Each driven wheel of a transport robot turns on a short axle. This part holds the axle's bearing and lines it up with a gearbox. Distances run outward from the inner face of a 15.88 mm support plate with a 70 mm bore.

- Bearing 35 x 62 x 20, from 16.5 to 36.5; outboard of it a seal 42 x 62 x 7.
- The gearbox sits on the inner face. Its 60 mm spigot reaches in 3 mm and must run true with the bearing. It has four M6 threads at ±31.8 mm both ways.
- Wheel load up to 3.7 kN at 39; gearbox torque up to 100 N m.
- The axle's flange starts at 47.
- The wheel is a cup, 120 mm inside, with its rim at 19. To remove it, it is drawn out 3.5 mm and lowered 22 mm past this part.
- Wet floors, -25 to +40 °C.
- 600 a year.

Wheel removal sets the outside. The body is 74 mm across, which leaves (120 - 74) / 2 = 23 mm inside the cup for the 22 mm drop. The flange ends at 21.9 mm, just short of the rim's 22.5 when the wheel is drawn out.

The load acts 12.5 mm from the bearing's middle, a moment of 46 N m. The wall round the bearing is 6 mm, and 4.5 at the circlip groove that keeps the bearing against its shoulder. The seal fits the same 62 mm bore, and the body ends at 46, 1 mm from the axle's flange.

Four countersunk M6 screws go through the 80 mm square flange and the plate into the gearbox, so one set clamps all three.

C45 is turned from a sawn slug, and the flange is then milled square and drilled. Bearing seat and gearbox register are bored in one set-up, the register with a back-boring bar, which makes them concentric. Zinc protects the outside; the fits are masked.

The model, in CadQuery:

```python
"""Bearing housing."""

import cadquery as cq

ROCKER_T = 15.88
CLEAR = {3: 3.4, 4: 4.5, 5: 5.5, 6: 6.6, 8: 9, 10: 11}
SINK = 2.24  # countersunk head over thread size, ISO 10642
FRAME_80 = 80
FLANGE_BOLT = 31.8
REDUCER_SPIGOT = 60
REGISTER_DEPTH = 4
BEARING_D = 62
BEARING_W = 20
BEARING_SHOULDER = 55
BORE_GROOVE = 65
BEARING_AT = 16.5  # from the support plate's inner face, as are HOUSING_FLANGE and HOUSING_L
HOUSING_SPIGOT, HOUSING_FLANGE, HOUSING_D, HOUSING_L = 70, ROCKER_T + 6, 74, 46  # the flange is low, so that the rim can pass it
BEARING_END = BEARING_AT + BEARING_W
SIDES = (-1, 1)


def turned(profile):
    """Revolves (radius, z) corners about z."""
    return cq.Workplane("XZ").polyline(profile).close().revolve(360, (0, 0), (0, 1))


def countersinks(body, size, points, z):
    plane = cq.Workplane("XY", origin=(0, 0, z))
    return body.copyWorkplane(plane).pushPoints(points).cskHole(CLEAR[size], SINK * size, 90)


def corners(x, y):
    return [(s * x, e * y) for s in SIDES for e in SIDES]


bore, clip, spigot = BEARING_D / 2, BEARING_END + 2.15, HOUSING_SPIGOT / 2 - 0.02
piece = turned([(REDUCER_SPIGOT / 2 + 0.5, 0.2), (spigot - 0.5, 0.2), (spigot, 0.7), (spigot, ROCKER_T), (HOUSING_D / 2, ROCKER_T),
                (HOUSING_D / 2, HOUSING_L - 0.5), (HOUSING_D / 2 - 0.5, HOUSING_L), (bore + 0.5, HOUSING_L), (bore, HOUSING_L - 0.5), (bore, clip), (BORE_GROOVE / 2, clip), (BORE_GROOVE / 2, BEARING_END),
                (bore, BEARING_END), (bore, BEARING_AT), (BEARING_SHOULDER / 2, BEARING_AT), (BEARING_SHOULDER / 2, REGISTER_DEPTH), (REDUCER_SPIGOT / 2, REGISTER_DEPTH), (REDUCER_SPIGOT / 2, 0.7)])
flange = (
    cq.Workplane("XY", origin=(0, 0, ROCKER_T))
    .rect(FRAME_80, FRAME_80)
    .extrude(HOUSING_FLANGE - ROCKER_T)
    .edges("|Z")
    .fillet(8)
    .faces(">Z")
    .workplane(origin=(0, 0, HOUSING_FLANGE))
    .hole(HOUSING_D - 2)
)
piece = piece.union(flange)
piece = countersinks(piece, 6, corners(FLANGE_BOLT, FLANGE_BOLT), HOUSING_FLANGE)

result = piece
```
